- Shuts the rear bore of a fan motor against dust and splashes, and comes off by hand tool to reach a retaining clip.
- Datum: the motor's mounting face, which lies flat on the host's plate. Nothing may stand proud of it.
- Bore: 23 mm across, from depth 1.4 to 9, with a groove 23.9 mm across from 6 to 8.
- Recess round its mouth: 28.4 mm across, 1.4 deep. A notch for a screwdriver, 2.8 deep, runs in from outside to radius 12.5.
- Inside: the turning shaft, 8 mm across, ends at depth 7; its clip reaches radius 7 beyond depth 9.2.
- Air at -30 to 50 °C, and warmer at the running motor; 50,000 a year.

PP bends often without cracking and is cheap, so cap and snaps are one moulding. Below about 0 °C plain PP turns brittle, so push the cap in and prise it off only at room temperature. In place its fingers are unbent, and frost does not strain them.

The disc is 28 mm across and 1.2 mm thick. It rests on the recess's floor with its face 0.2 mm below the mounting face. Four fingers, 5 mm wide and about 1 mm thick, reach into the bore and leave the middle free for the shaft's end.

Each finger has a bead of radius 11.8, so it bends in by 0.3 mm to pass the bore's radius of 11.5. Over 5 mm of length the strain is 1.5 × 1.0 × 0.3 / 5² = 1.8 %, which PP takes easily. The bead then stands free in its groove. Its front slope is shallow for pushing in. Its back slope is 45°, so it holds better than it enters, yet lets go when the rim is prised.

CAD program (OpenSCAD, mm):

```openscad
// Dust cap. A disc whose rim seats in the flange, held by springy fingers.
// Z = 0 is the disc's outer face, 0.2 mm inside the mounting face; Z runs into the bore.

$fn = 96;

CAP_R = 11.5;
CAP_H = 7.5;
CAP_T = 1.2;
CAP_Z = 0.2;
CAP_RIM_R = 14;
FINGERS = 4;
FINGER_W = 5;
FINGER_T = 0.9;
FINGER_TAPER = 3;
BEAD = 0.35;
BEAD_Z = 6;

eps = 0.01;

r = CAP_R - 0.05;
bead = BEAD_Z - CAP_Z;

// The ring that the fingers are cut from, rooted in the disc.
module finger_ring() {
    rotate_extrude()
        polygon([
            [r - FINGER_T - 0.1, CAP_T - eps],
            [r, CAP_T - eps],
            [r, bead],
            [r + BEAD, bead + BEAD],
            [r + BEAD, bead + 2 * BEAD],
            [r - 0.15, CAP_H],
            [r - FINGER_T + 0.05, CAP_H],
            [r - FINGER_T - 0.1, CAP_T]
        ]);
}

// The width of one finger, narrowing towards its tip.
module finger_blank() {
    w = FINGER_W / 2;
    tip = w - CAP_H * tan(FINGER_TAPER);
    translate([r - FINGER_W / 2, 0, 0])
        rotate([90, 0, 90])
            linear_extrude(FINGER_W)
                polygon([
                    [-w, CAP_T - eps],
                    [w, CAP_T - eps],
                    [w, CAP_T],
                    [tip, CAP_T + CAP_H],
                    [-tip, CAP_T + CAP_H],
                    [-w, CAP_T]
                ]);
}

union() {
    intersection() {
        finger_ring();
        union() {
            for (i = [0 : FINGERS - 1])
                rotate([0, 0, 45 + i * 360 / FINGERS])
                    finger_blank();
        }
    }
    cylinder(r = CAP_RIM_R, h = CAP_T);
}
```
